Background: the leads of a robot arm rise through the hollow gear of its upright first axis. The gear's input shaft spins round them at up to 3600 rpm, while the leads turn slowly with the arm's shoulder.

What the piece must do:
- keep a bundle of about 13 mm, with plugs drawn through one at a time, off the spinning bore;
- pass the gear's 21 mm bore, which runs from the output face (the datum) 48 mm down to the shaft's free end;
- turn with the shoulder, which is bolted onto the output face and has a round recess there, 36.2 mm across and 2 mm deep, with a 30 mm hole above it;
- leave no edge that cuts a lead as it twists 160° each way.

Needed: 200 a year, for dry indoor air.

The leads rub on this piece for years and the shaft runs close round it, so I want a slippery plastic that machines well. Acetal bar, turned, needs no tool at 200 a year.

The outside is 20 mm, which leaves 0.5 mm all round in the 21 mm bore. A 1.5 mm wall gives a 17 mm bore for the 13 mm bundle. The tube is 56 mm long below its flange, so it stands 8 mm past the shaft's end and the leads cannot touch the spinning rim as they bend away.

A flange of 36 × 2 mm fills the shoulder's recess and is trapped against the gear's output face, so no screw is needed. The upper mouth has a 1.2 mm chamfer where the leads turn outward, and the lower end is eased inside and out.

The part in build123d (millimetres):

```python
"""J1 cable tube."""

from collections import namedtuple
from math import acos, atan2, cos, degrees, hypot, radians, sin, tan
from build123d import *

LEAD_IN = 0.5
PITCH = {2.5: 0.45, 3: 0.5, 4: 0.7, 5: 0.8, 8: 1.25, 10: 1.5}
Tube = namedtuple("Tube", "outside bore length flange_d flange_h")
TUBES = {"J1": Tube(20, 17, 56, 36, 2), "J4": Tube(13, 11, 48, 26, 1.5)}


def polar(r, angle, centre=(0, 0)):
    return (centre[0] + r * cos(radians(angle)), centre[1] + r * sin(radians(angle)))


def tangents(circles, inset=0):
    """For each circle of a counter-clockwise chain: where the outline meets it, its middle, where it leaves, and the radius."""
    circles = [(x, y, r - inset) for x, y, r in circles]
    normals = [degrees(atan2(b[1] - a[1], b[0] - a[0]) - acos((a[2] - b[2]) / hypot(b[0] - a[0], b[1] - a[1]))) for a, b in zip(circles, circles[1:] + circles[:1])]
    arcs = []
    for (x, y, r), start, end in zip(circles, normals[-1:] + normals[:-1], normals):
        sweep = (end - start) % 360 if r >= 0 else -((start - end) % 360)
        arcs.append((polar(r, start, (x, y)), polar(r, start + sweep / 2, (x, y)), polar(r, end, (x, y)), r))
    return arcs


def wrap(circles, inset=0, on=Plane.XY):
    """The face inside a chain of circles joined by tangents, drawn in by inset."""
    if len(circles) == 1:
        return on * Face(Wire.make_circle(circles[0][2] - inset, Plane((*circles[0][:2], 0))))
    arcs, edges = tangents(circles, inset), []
    for (start, middle, end, r), following in zip(arcs, arcs[1:] + arcs[:1]):
        if abs(r) > 1e-6:
            edges.append(Edge.make_three_point_arc(start, middle, end))
        edges.append(Edge.make_line(end, following[0]))
    return on * Face(Wire(edges))


def lathe(profile):
    """A solid of revolution about z from (diameter, z) points."""
    with BuildPart() as part:
        with BuildSketch(Plane.XZ):
            Polygon(*[(d / 2, z) for d, z in profile], align=None)
        revolve(axis=Axis.Z)
    return part.part


def disc(d, at=(0, 0)):
    return [(*at, d / 2)]


POINT, HSS_POINT = 0.5 / tan(radians(70)), 0.5 / tan(radians(59))  # height of a carbide and of a twist drill's point, for each mm of diameter


def pilot_hole(cut):
    """Diameter and full depth of the drill that a hole starts with."""
    if cut.kind == "tap":
        return round(cut.d - PITCH[cut.d], 2 if cut.d < 3 else 1), cut.depth + 1.5 * PITCH[cut.d] + 0.2
    return (round(cut.d - 0.2, 1), cut.depth + 0.6) if cut.kind == "ream" else (cut.d, cut.depth)


def machine(cuts):
    """Takes the features off the part that is being built."""
    for cut in cuts:
        if cut.kind in ("face", "pocket"):
            extrude(wrap(cut.where, on=cut.on), cut.depth, dir=cut.on.z_dir, mode=Mode.SUBTRACT)
            continue
        if cut.kind == "boss":  # a floor round a spigot of diameter d
            extrude(wrap(cut.where, on=cut.on) - wrap(disc(cut.d), on=cut.on), cut.depth, dir=cut.on.z_dir, mode=Mode.SUBTRACT)
            continue
        d, depth = pilot_hole(cut)
        if cut.kind == "bore":
            profile = [(cut.d + 2 * LEAD_IN, 0.6), (cut.d + 2 * LEAD_IN, 0), (cut.d, -LEAD_IN), (cut.d, -cut.depth), (0, -cut.depth)]
        elif cut.kind in ("seat", "sink"):
            profile = [(cut.d, 0.6), (cut.d, -cut.depth), (0, -cut.depth)]
        else:
            profile = [(cut.d, 0.6), (cut.d, -cut.depth)] + [(d, -cut.depth), (d, -depth)] * (d < cut.d) + [(0, -depth - d * (HSS_POINT if cut.kind in ("dimple", "gauge") else POINT))]
        hole = lathe([(0, 0.6), *profile])
        with Locations([cut.on.location * Pos(*p) for p in cut.where]):
            add(hole, mode=Mode.SUBTRACT)


Turned = namedtuple("Turned", "outside inside cuts")


def tube_shape(t):
    """Origin under its flange."""
    outside = [(t.outside - 0.4, -t.length), (t.outside, 0.6 - t.length), (t.outside, 0), (t.flange_d, 0), (t.flange_d, t.flange_h)]
    return Turned(outside, [(t.bore + 0.4, -t.length), (t.bore, 0.6 - t.length), (t.bore, t.flange_h - 1.2), (t.bore + 2.4, t.flange_h)], [])


joint = "J1"
shape = tube_shape(TUBES[joint])

with BuildPart() as part:
    add(lathe(shape.outside + shape.inside[::-1]))
    machine(shape.cuts)

result = part.part
```
